Four bumper wheels let a pool robot roll along walls, and all four should use the same hub. We need 40,000 a year.

- The finished wheel is 65 mm across and 20 mm high. A soft tread takes everything outside about 50 mm diameter and must not creep or peel off.
- Shaft: steel, 6 mm, with a flat that leaves 5.5 mm across, through the full height. The wheel slips on by hand and rests on a step in the shaft.
- Side load 100 N. Driving torque 0.125 N m if the wheel jams.
- It runs in a slot with about 1 mm free above and below.
- Sun, splashes of pool water, 0 to 54 °C.

Polypropylene stands pool water, and a soft TPE tread bonds to it when moulded over it. Plain polypropylene turns brittle in the sun, so the hub needs a black, UV-stabilised grade. The bond is not left alone: a ridge 1.2 mm high round the rim keys the tread against sliding off.

The hub is an open cup. A 2.4 mm web near the top joins a central boss to the rim, and six ribs under the web carry side loads between them. Even, thin walls keep the rim round as it cools. Six curved slots pierce the web between the ribs. Nothing projects past the 20 mm height, so the wheel clears its slot.

The D-bore has 0.1 mm of play, to go on by hand. It is parallel over its middle 10 mm and opens toward both ends for the core pins. The jam torque sets the length of that land: 0.125 N m puts about 125 / (10 x 1.66² / 3) = 14 MPa on the flat's edge, and polypropylene yields at about 30 MPa, and sooner when warm. A land of only 2.8 mm would take 125 / (2.8 x 1.66² / 3) = 49 MPa. It would give until more of the bore bears, and the wheel would work loose on its flat. The 10 mm land still needs a stall test, at 54 °C.

CAD program (build123d, mm):

```python
"""Wheel hub."""

import functools
import math
from build123d import *

RIB = 1.3
WHEEL_H = 20
HUB_D = 50
HUB_SLOTS = 6
SHAFT_D = 6
SHAFT_FLAT = 5.5
PLAY = 0.1
LAND = 7


def level(z):
    return Plane.XY.offset(z)


def rounded(corners, plane=Plane.XY):
    """A closed wire through corners (u, v) or (u, v, radius)."""
    points, runs, edges = [Vector(*c[:2]) for c in corners], [], []
    for k, (p, c) in enumerate(zip(points, corners)):
        run = [p]
        if len(c) > 2 and c[2]:
            a, b = (points[k - 1] - p).normalized(), (points[(k + 1) % len(points)] - p).normalized()
            half = math.radians(a.get_angle(b)) / 2
            run = [p + a * (c[2] / math.tan(half)), p + (a + b).normalized() * (c[2] / math.sin(half) - c[2]), p + b * (c[2] / math.tan(half))]
        runs.append([plane.from_local_coords(q) for q in run])
    for run, following in zip(runs, runs[1:] + runs[:1]):
        if len(run) == 3:
            edges.append(Edge.make_three_point_arc(*run))
        edges.append(Edge.make_line(run[-1], following[0]))
    return Wire(edges)


def outline(corners, plane=Plane.XY):
    return Face(rounded(corners, plane))


def rect(u0, u1, v0, v1, radius=0):
    return [(u0, v0, radius), (u1, v0, radius), (u1, v1, radius), (u0, v1, radius)]


def tapered(section, way, draft):
    """A prism that narrows along its way by the draft angle."""
    prism, neutral = Solid.extrude(section, way), Plane(section.center(), z_dir=way)
    return prism.draft([face for face in prism.faces() if abs(face.normal_at().dot(neutral.z_dir)) < 0.5], neutral, draft) if draft else prism


def drafted(corners, start, end, draft=0, plane=Plane.XY):
    """A prism that has the outline at start."""
    return tapered(outline(corners, plane.offset(start)), plane.z_dir * (end - start), draft)


def moulded_bore(section, low, high, land=LAND):
    """A bore that is parallel over a land in its middle, and opens toward both ends with the draft of its pins."""
    middle, flare = (low + high) / 2, (high - low - land) / 2
    mouths = [tapered(section.translate((0, 0, middle + way * land / 2)), (0, 0, way * flare), -20 if flare < 1 else -0.6) for way in (-1, 1)]
    return [Solid.extrude(section.translate((0, 0, middle - land / 2)), (0, 0, land)), *mouths]


def rib(a, b, tip, root):
    """A rib from a to b, thickening from its tip to its root."""
    along = Vector(*b) - Vector(*a)
    return drafted(rect(0, along.length, -RIB / 2, RIB / 2), tip, root, -0.55, Plane(a, along, (0, 0, 1)))


def half_section(points):
    """What is revolved about z: corners (r, z)."""
    return outline(points, Plane.XZ)


def d_section(d, across, z=0):
    """A circle with a flat toward +x."""
    x = across - d / 2
    y = math.sqrt(d * d / 4 - x * x)
    return Face(Wire([Edge.make_three_point_arc((x, y, z), (-d / 2, 0, z), (x, -y, z)), Edge.make_line((x, -y, z), (x, y, z))]))


def keyed_bore(flat):
    return d_section(SHAFT_D + PLAY, flat + PLAY)


def polar(radius, degrees, z=0):
    return Vector(radius * math.cos(math.radians(degrees)), radius * math.sin(math.radians(degrees)), z)


def hub_rim(grow=0):
    """The hub's outer face with the ridge that keys the tyre: corners (r, z), rising."""
    r, half = HUB_D / 2 + grow, WHEEL_H / 2
    return [(r - 0.15, -half), (r, -1.2), (r + 1.2, -0.8), (r + 1.2, 0.8), (r, 1.2), (r - 0.15, half)]


@functools.cache
def make_wheel_hub():
    half, r = WHEEL_H / 2, HUB_D / 2
    with BuildPart() as hub:
        revolve(half_section([(0, -half), (5, -half), (5.3, half - 3), (r - 2.7, half - 3), (r - 2.3, -half), *hub_rim(), (r - 2, half), (r - 2.6, half - 0.6), (7, half - 0.6), (6.4, half), (0, half)]), Axis.Z)
        add([rib(tuple(polar(4.5, a)), tuple(polar(r - 1.5, a)), 2 - half, half - 2) for a in range(0, 360, 360 // HUB_SLOTS)])
        with BuildSketch(level(half - 4)):
            with PolarLocations(0, HUB_SLOTS, 180 / HUB_SLOTS):
                SlotArc(Edge.make_three_point_arc(*(polar(18, a) for a in (-14, 0, 14))), 4.6)
        extrude(amount=5, mode=Mode.SUBTRACT)
        add(moulded_bore(keyed_bore(SHAFT_FLAT), -half, half, 10), mode=Mode.SUBTRACT)  # a long land, so that the flat's edge bears a jammed wheel's torque
    return hub.part


result = make_wheel_hub()
```
